Front end of an oil-filled thruster motor: it holds the shaft's main bearings and seal, and carries the duct. Zero is the front face of the motor tube, positive toward the propeller.

- Tube: 102 mm outside, 86 mm bore, four M4 threads on a 47 mm radius at 45 degrees. Seal with an 82 x 2.5 O-ring.
- Two 6203 bearings side by side, from -8 to 16. They enter from behind, already on the shaft, and a 75 mm disc, 3 mm thick, holds them with four M4 screws on a 31 mm radius.
- Face seal: a rotating head of 28 mm, and a fixed seat 30 mm across from 37 to 44.
- Duct: its flange seats at 14 on an 80 mm register, with four M4 screws on a 47 mm radius at 0 degrees.
- The propeller starts at 52.

Thrust is 400 N, 800 N at peak, both ways. The oil is up to 0.23 bar above the sea outside. 36 a year.

Rotor, bearings and seal must share one axis, so the spigot and the 40 mm bearing seat are turned in the same chucking. The part comes from 6061 bar and is anodised against sea water.

The spigot is 12 mm long. Its groove leaves the 2.5 mm cord a gap of 2.0 mm in the tube, a squeeze of a fifth. The bearings stop against a shoulder at 16, which takes astern thrust. Behind them a 76 mm recess receives the retaining disc, with four M4 threads.

Ahead of the bearings a 34 mm chamber gives the seal head room. The seat goes in from behind as well, against a lip at the very front, so the oil's pressure pushes it home. The nose ends at 48 and leaves 4 mm before the propeller.

The 14 mm flange has two sets of four holes: clearance for the tube's screws, M4 threads for the duct.

The model, in CadQuery:

```python
"""Motor nose. The shaft goes in with its two 6203 bearings on it; the oil presses the seal's seat against the lip at the end.

Here z = 0 lies 22 mm ahead of the tube's front face: add 22 to a z for the brief's figure.
"""

from math import cos, radians, sin
import cadquery as cq


def polar(r, angle):
    return (r * cos(radians(angle)), r * sin(radians(angle)))


def circle_of(r, count, start=0):
    return [polar(r, start + 360 * k / count) for k in range(count)]


MOTOR_R = 51
MOTOR_BORE_R = 43
TUBE_Z = (-150, -22)
NOSE_FACE = -8
NOSE_END = 26
SPIGOT = 12
MAIN_BEARING_Z = -30
MOTOR_SCREWS, DUCT_SCREWS = [circle_of(47, 4, start) for start in (45, 0)]
RETAINER_R = 37.5
RETAINER_SCREWS = circle_of(31, 4)
SEAL_Z = (-5, 15, 22)
SEAL_SEAT_R = 15


def top(z):
    return cq.Workplane("XY", origin=(0, 0, z))


def groove(r, root, z, width):
    """Corners of a square groove from z to z + width."""
    return [(r, z), (root, z), (root, z + width), (r, z + width)]


SPIGOT_R = MOTOR_BORE_R - 0.04

joint, start, recess, shoulder = TUBE_Z[1], TUBE_Z[1] - SPIGOT, RETAINER_R + 0.5, MAIN_BEARING_Z + 24

section = [
    (recess, start + 0.5), (recess + 0.5, start),
    (SPIGOT_R - 1, start), (SPIGOT_R, start + 1),
    *groove(SPIGOT_R, 41, start + 4, 3.4),
    (SPIGOT_R, joint),
    (MOTOR_R - 0.5, joint), (MOTOR_R, joint + 0.5),
    (MOTOR_R, NOSE_FACE - 0.5), (MOTOR_R - 0.5, NOSE_FACE),
    (40, NOSE_FACE), (40, 2), (27, NOSE_END), (11, NOSE_END),
    (11, SEAL_Z[2]), (SEAL_SEAT_R, SEAL_Z[2]),
    (SEAL_SEAT_R, SEAL_Z[1] + 0.8), (SEAL_SEAT_R + 0.8, SEAL_Z[1]),
    (17, SEAL_Z[1]), (17, shoulder), (20, shoulder),
    (20, MAIN_BEARING_Z + 0.5), (20 + 0.5, MAIN_BEARING_Z),
    (recess, MAIN_BEARING_Z),
]

motor_holes = top(joint).pushPoints(MOTOR_SCREWS).circle(4.5 / 2).extrude(NOSE_FACE - joint)
duct_holes = top(joint).pushPoints(DUCT_SCREWS).circle(4 / 2).extrude(NOSE_FACE - joint)  # M4
retainer_holes = top(MAIN_BEARING_Z).pushPoints(RETAINER_SCREWS).circle(4 / 2).extrude(12)

result = (
    cq.Workplane("XZ")
    .polyline(section)
    .close()
    .revolve(360, (0, 0, 0), (0, 1, 0))
    .cut(motor_holes)
    .cut(duct_holes)
    .cut(retainer_holes)
)
```
